Each end of a relay coil's winding, wire 0.1 mm over its enamel, must be anchored by 19 close turns and joined to a 0.5 mm lamp lead, on a small tag carried by the coil's plastic bobbin. The tag sits in a blind socket that opens downward, 1.06 mm wide, 0.25 front to back and 2.4 deep; from the centre of its mouth, the upright lead's axis is 3.5 mm forward and 0.55 outboard, and the inner face of the bobbin's flange is 0.58 forward, a face that nothing may pass while the coil is wound and taped. It carries 26.4 V / 630 ohm = 42 mA close to a coil at 105 °C, and 4,000,000 are needed a year.

The lead stands in front of the flange, where nothing may be during winding. So the tag is pressed in straight, lies 0.45 mm behind the flange's face while the coil is wound and taped, and is then bent forward by 90 degrees.

It is blanked from 0.25 mm C260 brass, which takes that bend at an inner radius of 0.33 mm, and tinned for soldering. The stem is 1.1 mm wide, 0.04 more than the socket, and fills its 2.4 mm depth.

Outside the socket the tag narrows to 0.6 mm. Its outer edge then just touches the lamp lead, so solder has no gap to bridge. It reaches 4.7 mm forward, past the lead, and leaves 2.8 mm between bend and lead for the anchor turns, which take 19 × 0.1 = 1.9 mm. Current doesn't decide the size: 0.042 A in 0.15 mm² is 0.28 A/mm².

CAD program (FreeCAD, mm):

```python
"""Coil tag. It points straight down behind the flange's face while the coil is wound and taped, and is bent forward afterwards.
The centre of the socket's mouth is at (10.075, 0, 18.6); forward is -X and up is +Z."""

from math import pi, sin, tan

import FreeCAD as App
import Part
from FreeCAD import Vector

YOKE_X = 10.8
TAG_T, TAG_W, TAG_TIP, TAG_Z = 0.25, 0.6, 5.4, 18.1
TAG_X, TAG_R, TAG_STEM, TAG_SOCKET = YOKE_X - 0.6 - TAG_T / 2, 0.45, 1.1, (18.6, 21.0)  # stem and bend; 0.6 of the flange shuts the socket at the back


def flipped(corners):
    return [(-x, y, r) for x, y, r in reversed(corners)]


def both_sides(half):
    """A symmetric outline from its right half; corners are (x, y, radius)."""
    return [*half, *flipped(half)]


def rounded(corners):
    points = [Vector(x, y, 0) for x, y, r in corners]
    arcs, ends = [], []
    for i, (x, y, r) in enumerate(corners):
        p = points[i]
        if not r:
            arcs.append(None)
            ends.append((p, p))
            continue
        u = (points[i - 1] - p).normalize()
        v = (points[(i + 1) % len(points)] - p).normalize()
        half_angle = u.getAngle(v) / 2
        start, end = p + u * (r / tan(half_angle)), p + v * (r / tan(half_angle))
        middle = p + (u + v).normalize() * (r / sin(half_angle) - r)
        arcs.append(Part.Arc(start, middle, end).toShape())
        ends.append((start, end))
    edges = []
    for i, arc in enumerate(arcs):
        if arc:
            edges.append(arc)
        edges.append(Part.LineSegment(ends[i][1], ends[(i + 1) % len(ends)][0]).toShape())
    return Part.Face(Part.Wire(edges))


TAG_END = TAG_Z - (TAG_X - TAG_TIP) + (2 - pi / 2) * TAG_R
TAG_HALF = [(TAG_W / 2, TAG_END, 0), (TAG_W / 2, TAG_SOCKET[0], 0), (TAG_STEM / 2, TAG_SOCKET[0], 0), (TAG_STEM / 2, TAG_SOCKET[1], 0.3)]
bent = True

# side view of the strip, as (x, z, radius)
back, front = TAG_X + TAG_T / 2, TAG_X - TAG_T / 2
if bent:
    side = [
        (TAG_TIP, TAG_Z - TAG_T / 2, 0),
        (back, TAG_Z - TAG_T / 2, TAG_R + TAG_T / 2),
        (back, TAG_SOCKET[1], 0),
        (front, TAG_SOCKET[1], 0),
        (front, TAG_Z + TAG_T / 2, TAG_R - TAG_T / 2),
        (TAG_TIP, TAG_Z + TAG_T / 2, 0),
    ]
else:
    side = [(front, TAG_END, 0), (back, TAG_END, 0), (back, TAG_SOCKET[1], 0), (front, TAG_SOCKET[1], 0)]

strip = rounded(side).rotated(Vector(0, 0, 0), Vector(1, 0, 0), 90)  # XY to XZ
strip = strip.translated(Vector(0, -TAG_STEM / 2, 0)).extrude(Vector(0, TAG_STEM, 0))

outline = rounded(both_sides(TAG_HALF)).rotated(Vector(0, 0, 0), Vector(1, 1, 1), 120)  # XY to YZ
tag = strip.common(outline.extrude(Vector(YOKE_X, 0, 0))).removeSplitter()

result = tag
Part.show(result)
```
